A bright cap that hides the propeller's screw and is the craft's main ornament. The owner pulls it off by hand to change a propeller.
Datum: hub top z 0, on the rotor's axis, mm.
- Hub: 12.8 across, with a spigot 10.7 across and 2 high.
- The screw's head stands 0.9 above z 0.
- Two windows in the hub on ±y, 2.4 wide, from radius 3.25 to 5.07, lead to ledges just outside them whose undersides are at z −4.8. Above each window the spigot is cut right through, also 2.4 wide.
- A fixed tower lies at z −7 below the hub; nothing may touch it.
- Total height above the hub: 13 at most.
- It turns at up to 5,700 rpm and must stay on and run true.
- 400,000 a year.

It has to look like metal, weigh little and come off by hand. ABS moulds with a clean surface and takes a metallised coat, so a thin plastic dome does it.

The dome is 13.1 mm across, slightly over the hub so that it covers the edge, and 11 mm high. It is hollow, which clears the screw's head. Its inner rim fits round the 10.7 mm spigot with 0.05 mm to spare each side, and that keeps it centred at speed.

Two hooks, about 2.2 mm wide, go down through the windows and snap under the ledges with 0.4 mm barbs. The backs of the barbs slope: they draw the rim tight on the hub, and they let go under a firm pull, about 20 N by my estimate and still to be tested. The hooks end at z −6.2, 0.8 mm above the tower.

CAD program (FreeCAD, mm):

```python
"""Spinner."""

import math

import FreeCAD as App
import Part
from FreeCAD import Vector

PLAY = 0.1
HUB_R = 6.4
HUB_TOP = 47
SPINNER_TOP, SPIGOT_R, SPIGOT_H = 58, 5.4, 2
HOOK_IN, HOOK_OUT, HOOK_W, HOOK_L, HOOK_BARB = 3.85, 5, 2.2, 4.8, 0.4  # two hooks of the spinner


def tan(degrees):
    return math.tan(math.radians(degrees))


def across_x(x0, x1, *points):
    """A prism from x0 to x1 of an outline in y and z."""
    return Part.Face(outline(*((x0, y, z) for y, z in points))).extrude(Vector(x1 - x0, 0, 0))


def outline(*points):
    corners = [Vector(*p) for p in points]
    return Part.makePolygon(corners + corners[:1])


def rib(x0, x1, y0, y1, z0, z1, draft=0.6):
    """A rib, pad or window: that rectangle at z0, narrowing toward z1."""
    d = abs(z1 - z0) * tan(draft)
    start = outline((x0, y0, z0), (x1, y0, z0), (x1, y1, z0), (x0, y1, z0))
    end = outline((x0 + d, y0 + d, z1), (x1 - d, y0 + d, z1), (x1 - d, y1 - d, z1), (x0 + d, y1 - d, z1))
    return Part.makeLoft([start, end], True, True)


def spline(points, tangents):
    """A spline through points in x and z, with its tangents at the start and the end."""
    curve = Part.BSplineCurve()
    first, last = [Vector(x, 0, z) for x, z in tangents]
    curve.interpolate(Points=[Vector(x, 0, z) for x, z in points], InitialTangent=first, FinalTangent=last)
    return curve.toShape()


high = SPINNER_TOP - HUB_TOP
foot = Part.makePolygon([Vector(SPIGOT_R, 0, SPIGOT_H + PLAY), Vector(SPIGOT_R, 0, 0.25),
                         Vector(SPIGOT_R + 0.2, 0, 0), Vector(HUB_R + 0.15, 0, 0)])
outside = spline([(HUB_R + 0.15, 0), (6.15, 3.3), (4.6, 7.3), (2.2, high - 0.9), (0, high)], [(-0.03, 1), (-1, 0)])
middle = Part.makeLine(Vector(0, 0, high), Vector(0, 0, high - 1.2))
inside = spline([(0, high - 1.2), (1.5, high - 1.8), (3.6, 6.7), (5, 3.1), (SPIGOT_R, SPIGOT_H + PLAY)], [(1, -0.1), (0.3, -1)])
profile = Part.Face(Part.Wire(foot.Edges + [outside, middle, inside]))
spinner = profile.revolve(Vector(0, 0, 0), Vector(0, 0, 1), 360)

# Two hooks reach down into the hub; their backs at 60 degrees draw the rim tight, and let go at about 20 N
catch, barb, tip = -HOOK_L + 0.04, HOOK_OUT + HOOK_BARB, -HOOK_L - 1.4
hook = across_x(-HOOK_W, HOOK_W, (HOOK_IN - PLAY, 6.4), (HOOK_IN, tip), (HOOK_OUT - 0.3, tip), (barb, catch - 0.45), (barb, catch - HOOK_BARB * tan(30)), (HOOK_OUT, catch),
                (HOOK_OUT, 0), (HUB_R - 0.6, 0), (HUB_R - 1.1, 3.3))
hook = hook.common(rib(-HOOK_W / 2 - PLAY, HOOK_W / 2 + PLAY, 0, HUB_R, 7, tip - 1))
spinner = spinner.multiFuse([hook, hook.mirror(Vector(0, 0, 0), Vector(0, 1, 0))]).removeSplitter()

result = spinner
Part.show(result)
```
